One sheet of a servo motor's stator core, 100 mm long in all. Datum: the shaft axis.
- Rotor: eight magnet poles, 96 mm outside, up to 3000 rpm, so the field alternates at up to 200 Hz.
- Winding: twelve coils, one to a tooth, each 58 turns of 1.32 mm wire, laid by a 3 mm needle that enters from the bore.
- Slot liners: folded aramid paper, 0.25 mm thick, one against the walls and bottom of each slot.
- Frame: aluminium, bore 162 H7, fitted hot at 150 °C. It alone must hold the core against 71.1 N m at 100 °C.
- End insulators: six pegs of 2.4 mm at radius 76.5, every 60° and in line with teeth.
- The sheets are joined into a rigid core before winding, and nothing may stand proud of the outside.
- 1.2 million sheets a year.

At 1.2 million a year a progressive die is the natural tool, and 0.5 mm electrical steel keeps eddy losses reasonable at 200 Hz.

The outside is 162.25 mm. Of that 0.25 mm grip, 0.15 is lost as the aluminium warms to 100 °C, and 0.10 remains to hold the torque. The 97 mm bore leaves 0.5 mm round the rotor.

Each tooth is 13 mm wide. The ring behind the slots is 8.1 mm, more than half a tooth, because a tooth's flux splits both ways. Wide shoes gather the flux yet leave a slot mouth of about 4.1 mm for the needle.

Six grooves, 4 mm wide and 1.6 deep, keep the weld beads below the outside. They lie behind the teeth without peg holes, where no slot thins the ring. The peg holes are 3 mm, loose enough for moulded pegs.

The model, in CadQuery:

```python
"""Lamination."""

from math import cos, radians, sin
import cadquery as cq

STATOR_D, STATOR_BORE = 162, 97
STATOR_SHRINK = 0.25  # the frame goes on at 150 C; at 100 C it still grips by 0.1 and holds 1000 N m
SHEET_T = 0.5
TEETH = 12
TOOTH_W, TOOTH_FROM, SLOT_R, SHOE_W, SHOE_AT = 13, 52, 73, 22, 49.5
PEG_R = 76.5
PEG_D = 3
PEGS = 6
WELDS, WELD_W, WELD_R = 6, 4, 79.5  # grooves that keep the stack's weld beads under its outside
LINER_T = 0.25


def slot_side():
    """One wall of the slot after the tooth on +X: the shoe's lip, the tooth's root, and a point behind the slot's bottom."""
    return [(SHOE_AT, SHOE_W / 2), (TOOTH_FROM, TOOTH_W / 2), (STATOR_D / 2, TOOTH_W / 2)]


def slot_shape(side, radius, corner):
    """That wall and its mirror image on the next tooth, closed by a round bottom."""
    c, s = cos(radians(360 / TEETH)), sin(radians(360 / TEETH))
    other_side = [(u * c + v * s, u * s - v * c) for u, v in reversed(side)]
    return (
        cq.Workplane("XY")
        .polyline(side + other_side)
        .close()
        .extrude(SHEET_T)
        .intersect(cq.Workplane("XY").circle(radius).extrude(SHEET_T))
        .edges("|Z")
        .filter(lambda e: e.Center().Length > radius - 0.01)
        .fillet(corner)
    )


def weld_groove():
    """Behind a tooth that has no peg hole."""
    x0, x1 = WELD_R, STATOR_D / 2 + 0.6
    return (
        cq.Workplane("XY")
        .center((x0 + x1) / 2, 0)
        .rect(x1 - x0, WELD_W)
        .extrude(SHEET_T)
        .edges("|Z")
        .fillet(0.4)
    )


lamination = (
    cq.Workplane("XY")
    .circle((STATOR_D + STATOR_SHRINK) / 2)
    .circle(STATOR_BORE / 2)
    .polarArray(PEG_R, 0, 360, PEGS)
    .circle(PEG_D / 2)
    .extrude(SHEET_T)
)

slot = slot_shape([(STATOR_BORE / 2 - 3, SHOE_W / 2 - 0.8), *slot_side()], SLOT_R, LINER_T)
for k in range(TEETH):
    lamination = lamination.cut(slot.rotate((0, 0, 0), (0, 0, 1), k * 360 / TEETH))

groove = weld_groove()
for k in range(WELDS):
    lamination = lamination.cut(groove.rotate((0, 0, 0), (0, 0, 1), (k + 0.5) * 360 / WELDS))

result = lamination
```
